This body section of a hand-launched UAV joins the slim front to the wing root, and houses the fuse that makes the motors safe. Datum: X aft from the nose, Y right, Z up.

- Seams at X 192 and X 309, and the right half at Y 0. Dowels 2 × 8 cross X 309 at Y -38, Z -63 and Y -70, Z 18, and cross X 192 just inside the skin at about Y -53 above and Y -32 below.
- The wing root is at Y -154, with its leading edge at X 285. A latch box 19 wide and 9 deep, centred on X 311, reaches in to Y -132.
- A flush lid, 1.6 thick and about 51 in half width, ends at X 290. A tray's underside lies at Z -54, and a frame 5 thick is glued inside at X 192.
- Fuse holder: mouth at X 231, Y -63, Z -23, facing out level and 10 degrees forward. The body is 34 × 14. A flange 52 × 18 lies 2.4 behind the mouth, with M3 threads 44 apart. The fuse stands 16.6 out of it.

Fingers pull the fuse with up to 40 N. It must not stand proud of the skin.

The fuse decides this section. It sits in a well 54 × 22 with 4 mm corners, sunk into the flank. The fuse is 8.9 high, which leaves about 6.5 above and below it for a pull loop.

The well's floor is 2.4 thick and the holder's flange lies behind it. A 40 N pull therefore presses the flange against the floor, and the two screws take only the push when a fuse goes in. The well's walls are 1.2.

The rest is a 1.0 shell in carbon-filled PLA, printed standing on the wide bulkhead at X 309. That bulkhead is 1.2 thick, stiffens the step out to the wing root, and is open in the middle for leads. The latch pocket has its own walls, since the skin alone would leave the box unsupported. A ledge 5 wide and 2 thick carries the lid.

The part in CadQuery (millimetres):

```python
"""Pod shoulder left."""

import math
from functools import cache
import cadquery as cq

POD_WALL = 1.0  # two wide beads, since the pod takes the landing
RIB = 1.2  # ribs and bulkheads
EDGE = 1.0  # trailing edges end three beads thick
GLUE = 0.1  # bond line
SLIDE_PLAY = 0.3
PIN_D, PIN_L = 2, 8  # ISO 2338 dowels between glued sections
M3_CLEAR = 3.4
FAR = 2000
E205 = {1: (0.159, 0.266, 0.198, 0.167, 0.156), -1: (-0.099, -0.042, -0.063, -0.020, -0.061)}
E205_CREST = {1: 0.32, -1: 0.18}
WRAP, STEPS = 2.7, 16  # a section runs from -WRAP, under the trailing edge, round the nose to WRAP
ROOT_Y, ROOT_LE, ROOT_TE = 156, 285, 525
TIP_Y, TIP_LE, TIP_TE = 604, 315, 482
ROOT_RIB = 2
POD_HALF = ROOT_Y - ROOT_RIB
POD_FRONT = ((0, 0), (20, 0), (80, 54), (69, 117), (76, 219), (72, 270), (138, 282), (POD_HALF, ROOT_LE))  # Bezier poles (Y, X)
POD_BACK = ((0, 673), (16, 673), (10, 623), (43, 566), (76, 540), (117, 533), (POD_HALF, ROOT_TE))
POD_ROWS = (0, 11.5, 20.5, 30.5, 40.5, 49.5, 57.5, 63.5, 68.5, 73, 77.5, 83, 90.5, 100, 111.5, 125, 139.5, POD_HALF)
SPINE = {1: (300, 32), -1: (290, -83)}  # highest and lowest point of the centre section
NOSE_Z, BOOM_Z = -28, 2
BLEND_Y, BLEND_POWER = 80, 2.8  # how the body fades into the wing root
TAIL_CONE = (36, {1: 96, -1: 70})  # width of the swell that carries the collar, and the factors that scale its height above and below
NOSE_END, RING_T = 81, 2
POD_SEAMS = (NOSE_END + RING_T, 192, 309, 385, 514, 650)
KEEL_T, KEEL_H = 2.4, 8
SKIN_PINS = ((54, 1), (34, -1))  # in the front seam, against the skin: Y, upper or lower side
FRAME_PINS = ((POD_SEAMS[2], 38, -63), (POD_SEAMS[2], 70, 18))
PIN_BOSS = 6
FORMER_T = 5
TRAY_Z = -54
TRAY_HALF = 39
FUSE_AT, FUSE_YAW = (231, -63, -23), 10  # the floor of its well, in the left flank ahead of the wing; the fuse pulls out level
FUSE_WELL, FUSE_FLOOR = (54, 22, 4), 2.4  # length, height and corner radius; the fuse's head lies just below the skin
FRONT_HATCH = ((103, 0), (105, 14), (111, 26), (122, 36), (137, 41), (175, 46), (220, 49.5), (256, 51), (271, 49), (282, 41), (288.5, 28), (290, 14), (290, 0))
HATCH_T = 1.6
LEDGE_W, LEDGE_T = 5, 2
LATCH_STATION = 311
LATCH_L = 48
LATCH_W = 19
LATCH_H = 9
LATCH_PROUD = 0.8
FUSE_HOLDER = (34, 14, 20)
FUSE_SCREWS = (-22, 22)


def bernstein(weights, t):
    n = len(weights) - 1
    return sum(w * math.comb(n, i) * t**i * (1 - t) ** (n - i) for i, w in enumerate(weights))


def last_where(holds, low, high):
    for _ in range(36):
        middle = (low + high) / 2
        low, high = (middle, high) if holds(middle) else (low, middle)
    return low


def mix(a, b, share):
    return a + (b - a) * share


@cache
def station(poles, y):
    """Where a plan outline crosses y."""
    ys, xs = zip(*poles)
    return bernstein(xs, last_where(lambda t: bernstein(ys, t) < abs(y), 0, 1))


def ordinate(weights, f):
    return math.sqrt(f) * (1 - f) * bernstein(weights, f)


def fraction(k):
    return (1 - math.cos(k)) / (1 - math.cos(WRAP))


def wing_point(y, k):
    share = (y - ROOT_Y) / (TIP_Y - ROOT_Y)
    front, back = mix(ROOT_LE, TIP_LE, share), mix(ROOT_TE, TIP_TE, share)
    side, f = (1 if k > 0 else -1), min(fraction(k), 1)
    return cq.Vector(mix(front, back, f), y, (back - front) * ordinate(E205[side], f) + side * f * EDGE / 2)


def pod_point(y, k):
    """Each section is the wing root's aerofoil blended with the body's side view, by its share of the body."""
    side, share = (1 if k > 0 else -1), math.exp(-((abs(y) / BLEND_Y) ** BLEND_POWER))
    front, back, chord = station(POD_FRONT, y), station(POD_BACK, y), ROOT_TE - ROOT_LE
    x, crest = mix(front, back, fraction(k)), E205_CREST[side]
    height = ordinate(E205[side], crest)
    crest_x, crest_z = mix(ROOT_LE + chord * crest, SPINE[side][0], share), mix(chord * height, SPINE[side][1], share)
    if x < crest_x:
        f = (x - front) / (crest_x - front)
        full = mix(ordinate(E205[side], f * crest) / height, math.sqrt(f * (2 - f)), share)
        return cq.Vector(x, y, mix(NOSE_Z * share, crest_z, full))
    f = min((x - crest_x) / (back - crest_x), 1)
    full = mix(ordinate(E205[side], mix(crest, 1, f)) / height, (1 - f * f) * (1 - 0.5 * f * f), share)
    swell = TAIL_CONE[1][side] * math.exp(-((y / TAIL_CONE[0]) ** 2)) * f**5 * (math.sqrt(1.01 - f) - 0.1)
    return cq.Vector(x, y, mix(BOOM_Z * share + side * EDGE / 2, crest_z, full) + side * swell)


def outward(point, y, k):
    return (point(y, k + 0.01) - point(y, k - 0.01)).cross(point(y + 0.1, k) - point(y - 0.1, k)).normalized()


def skin_row(y, wall, flat):
    """The section at y, drawn in by a wall."""
    last = last_where(lambda k: (pod_point(y, k) - pod_point(y, -k)).Length > 2 * wall + 1.5, 1.5, WRAP) if wall else WRAP
    points = [pod_point(y, k) - outward(pod_point, y, k) * wall for k in (last * i / STEPS for i in range(-STEPS, STEPS + 1))]
    if flat:
        points = [cq.Vector(p.x, y, p.z) for p in points]
    return cq.Wire.assembleEdges([
        cq.Edge.makeSpline(points, parameters=[float(i) for i in range(len(points))]),
        cq.Edge.makeLine(points[-1], points[0]),
    ])


@cache
def pod_skin(wall=0.0):
    """The solid lofted through the sections at POD_ROWS; with a wall, the room inside it."""
    rows = tuple(-y for y in POD_ROWS[:0:-1]) + POD_ROWS
    return cq.Workplane(obj=cq.Solid.makeLoft([skin_row(y, wall, abs(y) == POD_HALF) for y in rows]))


def on_skin(point, x, y, side=1):
    """The plane that touches a skin's upper or lower side at (x, y), with its x aft."""
    k = side * last_where(lambda k: point(y, side * k).x < x, 0, WRAP)
    return cq.Plane(point(y, k), (point(y, k + side * 0.01) - point(y, k - side * 0.01)).normalized(), outward(point, y, k))


def block(xs=(-FAR, FAR), ys=(-FAR, FAR), zs=(-FAR, FAR)):
    (x0, x1), (y0, y1), (z0, z1) = xs, ys, zs
    return cq.Workplane().box(x1 - x0, y1 - y0, z1 - z0, centered=False).translate((x0, y0, z0))


def about(middle, width):
    return middle - width / 2, middle + width / 2


def seam_rod(at, d, length):
    """A rod along x, with its middle in a seam."""
    x, y, z = at
    return cq.Workplane("YZ", origin=(x - length / 2, y, z)).circle(d / 2).extrude(length)


def rounded(length, height, radius):
    return cq.Sketch().rect(length, height).vertices().fillet(radius)


skin_pins = [
    on_skin(pod_point, POD_SEAMS[1], *at).toWorldCoords((0, 0, 0.2 - PIN_BOSS / 2 - POD_WALL / 2)) for at in SKIN_PINS
]
SEAM_PINS = [*((POD_SEAMS[1], p.y, p.z) for p in skin_pins), *FRAME_PINS]
latch_top = on_skin(wing_point, LATCH_STATION, ROOT_Y)
LATCH = cq.Location(cq.Plane(
    latch_top.toWorldCoords((0, 0, LATCH_PROUD)), (0, 1, 0), (latch_top.zDir.x, 0, latch_top.zDir.z)
))


def hatch_prism(outline, inset):
    """The room above a hatch's outline, made smaller by inset."""
    ring = cq.Edge.makeSpline(
        [cq.Vector(x, y, 0) for x, y in (*outline, *((x, -y) for x, y in outline[-2:0:-1]))], periodic=True
    )
    half = [ring.positionAt(i / 48) + ring.tangentAt(i / 48).cross(cq.Vector(0, 0, 1)) * inset for i in range(25)]
    points = [(p.x, p.y) for p in half]
    points += [(x, -y) for x, y in points[-2:0:-1]]
    return cq.Workplane().spline(points, periodic=True, makeWire=True).extrude(50)


def over_skin(outline, inset, depth):
    """All over a hatch's outline, down to depth under the skin."""
    return hatch_prism(outline, inset).cut(pod_skin().translate((0, 0, -depth)))


def latch_pocket():
    pocket = block(about(0, LATCH_L + 2 * GLUE), about(0, LATCH_W + 2 * GLUE), (-LATCH_H, 10))
    return cq.Workplane(obj=pocket.val().moved(LATCH))


def latch_pad():
    """The walls round the latch pocket"""
    half, depth, width = LATCH_L / 2 + RIB, LATCH_H + RIB, LATCH_W + 2 * RIB
    pad = (
        cq.Workplane("XZ", origin=(0, width / 2, 0))
        .polyline([(-half, 3), (-half, -depth), (half, -depth), (half + depth + 4, 3)])
        .close()
        .extrude(width)
    )
    return cq.Workplane(obj=pad.val().moved(LATCH))


def keel():
    """The flange along the belly's seam, with a gap for the former."""
    first, last = POD_SEAMS[0] - 2, POD_SEAMS[5] - 30
    line = [on_skin(pod_point, mix(first, last, i / 12), 0, -1).toWorldCoords((0, 0, -KEEL_H)) for i in range(13)]
    return (
        cq.Workplane("XZ", origin=(0, KEEL_T, 0))
        .spline([(p.x, p.z) for p in line])
        .lineTo(line[-1].x, -100)
        .lineTo(line[0].x, -100)
        .close()
        .extrude(2 * KEEL_T)
        .cut(block(about(POD_SEAMS[1], FORMER_T + 1)))
    )


def pod_frames():
    """Bulkhead, shelf and bosses of the right half"""
    shoulder = POD_SEAMS[2]
    plane = cq.Plane.named("YZ", (shoulder - RIB, 0, 0))
    corners = [(46, TRAY_Z), (80, -19), (80, 11), (22, 19)]
    corners += [(-y, z) for y, z in reversed(corners)]
    window = cq.Sketch().polygon([*corners, corners[0]]).vertices().fillet(4)
    frames = (
        cq.Workplane(plane)
        .rect(2 * ROOT_Y, 200)
        .moveTo(16, -68)
        .slot2D(22, 12)
        .moveTo(107, 3)
        .slot2D(32, 12)
        .extrude(2 * RIB)
        .cut(cq.Workplane(plane).placeSketch(window).extrude(2 * RIB))
        .union(block(about(shoulder, 18), about(0, 2 * TRAY_HALF), (TRAY_Z - 1.6, TRAY_Z)))
    )
    for pin in SEAM_PINS:
        frames = frames.union(seam_rod(pin, PIN_BOSS, PIN_L + 2))
    return frames.union(keel())


def pod_shoulder():
    """The right half of the pod between the second seam and the third."""
    first, last = POD_SEAMS[1:3]
    room = (
        pod_skin(POD_WALL)
        .intersect(block((first - 1, last + 1), (-1, POD_HALF - RIB)))
        .cut(pod_frames())
        .cut(latch_pad())
        .cut(over_skin(FRONT_HATCH, -3, HATCH_T + LEDGE_T))
    )
    section = (
        pod_skin()
        .intersect(block((first, last), (0, FAR)))
        .cut(room)
        .cut(hatch_prism(FRONT_HATCH, LEDGE_W))
        .cut(over_skin(FRONT_HATCH, 0, HATCH_T))
        .cut(latch_pocket())
    )
    for pin in SEAM_PINS:
        section = section.cut(seam_rod(pin, PIN_D + 2 * GLUE, PIN_L + 0.4))
    return section


(length, height, corner), reach = FUSE_WELL, 45
yaw = math.radians(FUSE_YAW)
FUSE = cq.Plane(FUSE_AT, (math.cos(yaw), -math.sin(yaw), 0), (-math.sin(yaw), -math.cos(yaw), 0))  # x aft, y up, z out of the flank

well = (
    cq.Workplane(FUSE)
    .workplane(offset=-FUSE_FLOOR)
    .placeSketch(rounded(length + 2 * RIB, height + 2 * RIB, corner + RIB))
    .extrude(reach)
    .intersect(pod_skin(POD_WALL / 2))
)
well_room = cq.Workplane(FUSE).placeSketch(rounded(length, height, corner)).extrude(reach)
holder_holes = (
    cq.Workplane(FUSE)
    .rect(*(size + SLIDE_PLAY for size in FUSE_HOLDER[:2]))
    .pushPoints([(x, 0) for x in FUSE_SCREWS])
    .circle(M3_CLEAR / 2)
    .extrude(-FUSE_FLOOR - 1)
)

result = pod_shoulder().mirror("XZ").union(well).cut(well_room).cut(holder_holes)
```
